- Carries a lamp above the swivel of a duct crawler's head. The lamp is held at its right end only, and must come off alone.
- Datum: the shelf's top, on the head's centreline, level with the lamp's front; x right as seen from in front, y rearward, z up.
- Shelf: M5 countersunk screws from below at x = ±15, y = 10.
- The swivel passes over the shelf. Beneath it is a gap 5.5 high, from y = -0.5 to 20.5; above that the swivel reaches out to x = 27.
- Lamp: right end at x = 41, 84 wide, 36 deep, from z = 54 to 90, about 0.3 kg. M4 countersunk screws enter its end at y = 27, z = 63 and 81.
- A visor's pivot screw, M4, sits at y = 9, z = 81.
- Knocks: allow ten times the lamp's weight. 30 a year.

The gap under the swivel decides the thickness. At 5 mm the foot slips in with 0.5 to spare, and is still thick enough to take the M5 threads itself, so no nuts are needed where no hand fits.

It is one piece of S235, laser-cut and bent once, with an inside radius equal to its thickness. The foot is 20 deep to fit the gap. The upright's inner face stands at x = 41, against the lamp and 14 clear of the swivel.

Going up, the upright widens from 20 to 36, to back the lamp's whole end. Its front top corner is rounded by 10. The lamp's screws are countersunk so that the visor can swing past them, and its pivot is tapped into the plate.

A sideways knock of 30 N at the lamp's middle bends the foot with 30 x 0.0695 = 2.1 N m. Beside a threaded hole, where 15 x 5 is left, that is 33 MPa.

The part in build123d (millimetres):

```python
"""Side bracket."""

from build123d import *

PITCH = {3: 0.5, 4: 0.7, 5: 0.8, 6: 1, 8: 1.25}
CLEAR = {3: 3.4, 4: 4.5, 5: 5.5, 6: 6.6, 8: 8.5}
SINK = {d: 2.24 * d for d in PITCH}  # ISO 10642 heads
PIVOT_Z = 129
ARM_H = 30
SHELF_Z = PIVOT_Z + ARM_H / 2
SHELF_T = 5
BRACKET_T, BRACKET_X, BRACKET_END, BRACKET_FOOT_W, BRACKET_KNEE = 5, 46, -22, 20, 14
BRACKET_R = 5  # inner radius
BRACKET_SCREWS = (-15, 15)  # from the centreline; reached from below, so that the lamp comes off alone
LAMP_H = 36
LAMP_DEEP = 36
LAMP_R = 10
LAMP_Z = 203
LAMP_SCREWS = [(27, 9), (27, 27)]  # behind its front, above its underside
VISOR_PIVOT = 9
DOWN = (Align.CENTER, Align.CENTER, Align.MAX)


def facing(origin, z, x=None):
    """A place whose z points along z."""
    return Plane(origin=origin, z_dir=z, x_dir=x).location


def hole(d, depth):
    Cylinder(d / 2, depth, align=DOWN, mode=Mode.SUBTRACT)


def sunk(d, depth):
    """Countersunk clearance hole."""
    hole(CLEAR[d], depth)
    Cone(CLEAR[d] / 2, SINK[d] / 2, (SINK[d] - CLEAR[d]) / 2, align=DOWN, mode=Mode.SUBTRACT)


BRACKET_H = LAMP_Z + LAMP_H - SHELF_Z - SHELF_T
BRACKET_LAMP_SCREWS = [(back, BRACKET_H - LAMP_H + up) for back, up in LAMP_SCREWS]


def bracket_side():
    """The upright, seen from the right: x to the rear, y up."""
    with BuildSketch() as outline:
        Polygon((0, 0), (BRACKET_FOOT_W, 0), (BRACKET_FOOT_W, BRACKET_KNEE), (LAMP_DEEP, BRACKET_H - LAMP_H), (LAMP_DEEP, BRACKET_H), (0, BRACKET_H), align=None)
        fillet(outline.vertices().sort_by_distance((0, BRACKET_H, 0))[0], LAMP_R)
    return outline.sketch


inside = BRACKET_X - BRACKET_T
with BuildPart() as bracket:
    with BuildSketch(Plane.XZ) as section:
        Polygon((BRACKET_END, 0), (BRACKET_X, 0), (BRACKET_X, BRACKET_H), (inside, BRACKET_H), (inside, BRACKET_T), (BRACKET_END, BRACKET_T), align=None)
        fillet(section.vertices().sort_by_distance((inside, BRACKET_T, 0))[0], BRACKET_R)
        fillet(section.vertices().sort_by_distance((BRACKET_X, 0, 0))[0], BRACKET_R + BRACKET_T)
    extrude(amount=-LAMP_DEEP)
    extrude(Plane.YZ * bracket_side(), BRACKET_X, both=True, mode=Mode.INTERSECT)
    with Locations(*[(x, BRACKET_FOOT_W / 2, BRACKET_T) for x in BRACKET_SCREWS]):
        hole(5, BRACKET_T)
    with Locations(*[facing((BRACKET_X, y, z), (1, 0, 0)) for y, z in BRACKET_LAMP_SCREWS]):
        sunk(4, BRACKET_T)
    with Locations(facing((BRACKET_X, VISOR_PIVOT, BRACKET_H - VISOR_PIVOT), (1, 0, 0))):
        hole(4, BRACKET_T)

result = bracket.part
```
